- Lower cover of a floor-running cart: front end and both long sides, up to the joint with the rear cover 500 mm behind the middle.
- Datum: middle of the cart, on the floor.
- Plan, shared with the neighbouring covers: sides at 400 mm, front at 625 mm. Each front corner is cut by 156 mm across and 90 mm along, with turns rounded 40 mm.
- Frame sides stand at 394 mm. A side strip meets the cover's upper edge at 159 mm, with a lip 3.8 mm thick behind it.
- Ahead of 500 mm, a 2 mm lid lies on the upper edge, its top at 159 mm.
- A bonded bumper strip covers 35 to 49 mm.
- Fans draw air on both sides, 331 mm ahead and 110 mm up, bore 57 mm, each through a window 62 mm square in the frame side, on the fan's middle.
- Handled at service; knocks through the bumper. 200 a year.

Only 6 mm lies between the frame and the cart's outline, and the strip's lip takes 3.8 of it. That leaves room for 2 mm sheet, so I use DC01, which also rolls well.

One laser-cut length runs round the front and along both sides. Its four turns are rolled to 40 mm, which leaves no seam at the corners where knocks land. The wall's only joints are at the rear cover, where the ends are butt-welded and ground flush.

The lower edge is at 30 mm, which gives the bumper strip backing over its full height. The upper edge is at 159 mm, but drops 2 mm ahead of the 500 mm line so that the lid finishes level.

Ten slots of 5 x 40 mm on each side make 2000 mm², but the fan doesn't get all of it. Six slots, 1200 mm², face the window in the frame. The outer four open onto the frame and feed the window through the 4 mm gap behind the sheet, which passes about 4 x 40 = 160 mm² from each end. That gives each fan about 1500 mm² of inlet. Cut edges are brushed before painting, since hands lift the cover by them.

The model, in build123d:

```python
"""Skirt front."""

import math
from build123d import *

WIDTH, LENGTH = 800, 1250
CORNER_CUT, CORNER_ANGLE, CORNER_R = 90, 30, 40  # each corner is cut back along the side, at this angle to the end
COVER_T = 2
SKIRT_Z = 30
WAIST_Z = 159
WAIST_Y = 500  # the lid starts this far ahead of the middle, the rear cover this far behind it
VENT_Y, VENT_Z, VENT_PITCH, VENT_COUNT, VENT = -332, 104, 10, 10, (5, 40)
SLOT_Z = WAIST_Z - COVER_T
UP = (0, 0, 1)


def body_outline(inset=0):
    """The cart's plan."""
    side, end = WIDTH / 2, LENGTH / 2
    cut_x = CORNER_CUT / math.tan(math.radians(CORNER_ANGLE))
    with BuildSketch() as plan:
        Polygon(*octagon(side, end, cut_x, CORNER_CUT, inset), align=None)
        fillet(plan.vertices(), CORNER_R - inset)
    return plan.sketch


def octagon(x, y, cut_x, cut_y, inset=0):
    """Corners of a rectangle 2x by 2y with its corners cut, moved in by inset, anticlockwise."""
    slant = math.atan2(cut_y, cut_x)
    low, high = (x - inset, y - cut_y - inset * math.tan(math.pi / 4 - slant / 2)), (x - cut_x - inset * math.tan(slant / 2), y - inset)
    half = [low, high, (-high[0], high[1]), (-low[0], low[1])]
    return half + [(-a, -b) for a, b in half]


def cover_wall(bottom, top, front):
    """The long front or the short rear length of a cover's wall; the two are butt-welded and ground flush."""
    with BuildPart() as part:
        with BuildSketch(Plane.XY.offset(bottom)):
            add(body_outline())
            add(body_outline(COVER_T), mode=Mode.SUBTRACT)
            split(bisect_by=Plane.XZ.offset(-WAIST_Y), keep=Keep.TOP if front else Keep.BOTTOM)
        extrude(amount=top - bottom, dir=UP)
    return part.part


with BuildPart() as part:
    add(cover_wall(SKIRT_Z, WAIST_Z, True))
    with Locations((0, -WAIST_Y, SLOT_Z)):
        Box(WIDTH, LENGTH, COVER_T, align=(Align.CENTER, Align.MAX, Align.MIN), mode=Mode.SUBTRACT)  # the lid lies here
    with BuildSketch(Plane.YZ):
        with Locations((VENT_Y, VENT_Z)):
            with GridLocations(VENT_PITCH, 0, VENT_COUNT, 1):
                Rectangle(*VENT)
    extrude(amount=WIDTH, both=True, mode=Mode.SUBTRACT)

result = part.part
```
